The last thing to touch the floor behind a scrubbing robot is a wiper that holds the dirty water back until suction takes it. This is that wiper.

- It is clamped against the rear face of a curved steel rib: radius 820 mm, hollow side forward, 544 mm across, from 18 to 56 mm above the floor.
- The rib has M4 threads 34 mm above the floor, at 50, 150 and 245 mm to each side of the middle.
- A beam closes the top at 56 mm. A thin steel strap clamps it from behind, between 18 and 50 mm.
- The brushes wet a path 464 mm wide, and the robot also turns.
- Support wheels stop the assembly after the edge has bent over by 3 mm.
- Water, detergent and grit on tile and concrete; a wearing part. 200 a year, plus spares.

Grit and constant rubbing make this a question of wear and of a soft, springy edge, which natural rubber answers well. It is cut from 4 mm gum sheet and takes the rib's 820 mm curve as it is clamped, so it needs no mould.

It spans 564 mm, 50 mm more than the wet path on each side, which leaves a margin in turns. It is 55 mm tall, ending 1 mm under the beam. The clamp leaves the lowest 18 mm free, enough to fold by 3 mm and wipe with a corner. The lower edge is unbroken, since any notch would leave a wet line.

Six 4.5 mm holes match the rib's threads. They lie symmetrically about the middle, so a worn blade can be turned front to back and wipe with its other corner.

The model, in build123d:

```python
"""Rear blade."""

import math
from build123d import *

def sin(angle):
    return math.sin(math.radians(angle))


def cos(angle):
    return math.cos(math.radians(angle))


def polar(r, angle, y=0):
    return (r * cos(angle), y + r * sin(angle))


def bore(planes, d, depth=12):
    """Drills through a thin wall at each plane."""
    with Locations(*planes):
        Cylinder(d / 2, 2 * depth, mode=Mode.SUBTRACT)


def arc_strip(r, t, low, high, angle):
    """A strip rolled about z, with its middle on +x."""
    with BuildPart() as strip:
        with BuildSketch(Plane.XZ.rotated((0, 0, -angle / 2))):
            with Locations((r, low)):
                Rectangle(t, high - low, align=Align.MIN)
        revolve(axis=Axis.Z, revolution_arc=angle)
    return strip.part


BEAM_Z = 56
RIB_T = 4
RIB_FOOT = 18
BLADE_T = 4
BLADE_TOP = 55
BAND_STRAP_T = 2
STRAP_Z = (18, 50)
BLADE_TIP_X = 285
RIB_TIP_X = 272
FRONT_ARC, REAR_ARC = (1400, 205), (820, 249)  # radius and y of each blade's front face
BLADE_SCREWS_X, BLADE_SCREW_Z, NOTCHES_X = (-245, -150, -50, 50, 150, 245), 34, (-180, -100, -35, 35, 100, 180)
NOTCH = (5, 10)  # wide, high
BLADE_LAYERS = {  # arc, offset from the blade's front face, thickness, heights, half span, hole
    "Front strap": (FRONT_ARC, -BAND_STRAP_T, BAND_STRAP_T, STRAP_Z, RIB_TIP_X, 4.5), "Front blade": (FRONT_ARC, 0, BLADE_T, (0, BLADE_TOP), BLADE_TIP_X, 4.5),
    "Front rib": (FRONT_ARC, BLADE_T, RIB_T, (RIB_FOOT, BEAM_Z), RIB_TIP_X, 4), "Rear rib": (REAR_ARC, -RIB_T, RIB_T, (RIB_FOOT, BEAM_Z), RIB_TIP_X, 4),
    "Rear blade": (REAR_ARC, 0, BLADE_T, (0, BLADE_TOP), BLADE_TIP_X - 3, 4.5), "Rear strap": (REAR_ARC, BLADE_T, BAND_STRAP_T, STRAP_Z, RIB_TIP_X, 4.5)}


def arc_angle(arc, x):
    return math.degrees(math.asin(x / arc[0]))


def blade_seats(arc, shift, xs=BLADE_SCREWS_X, z=BLADE_SCREW_Z):
    """Planes on a blade's arc, with z pointing to the rear."""
    angles = [90 - arc_angle(arc, x) for x in xs]
    return [Plane((*polar(arc[0] + shift, a, arc[1] - arc[0]), z), (*polar(1, a + 90), 0), (*polar(1, a), 0)) for a in angles]


name = "Rear blade"

arc, shift, t, (low, high), half, hole = BLADE_LAYERS[name]
with BuildPart() as layer:
    with Locations(Location((0, arc[1] - arc[0], 0), (0, 0, 90))):
        add(arc_strip(arc[0] + shift, t, low, high, 2 * arc_angle(arc, half)))
    bore(blade_seats(arc, shift), hole)
    if name == "Front blade":  # these let the water in
        with Locations(*blade_seats(arc, 0, NOTCHES_X, 0)):
            Box(NOTCH[0], 2 * NOTCH[1], 20, mode=Mode.SUBTRACT)

result = layer.part
```
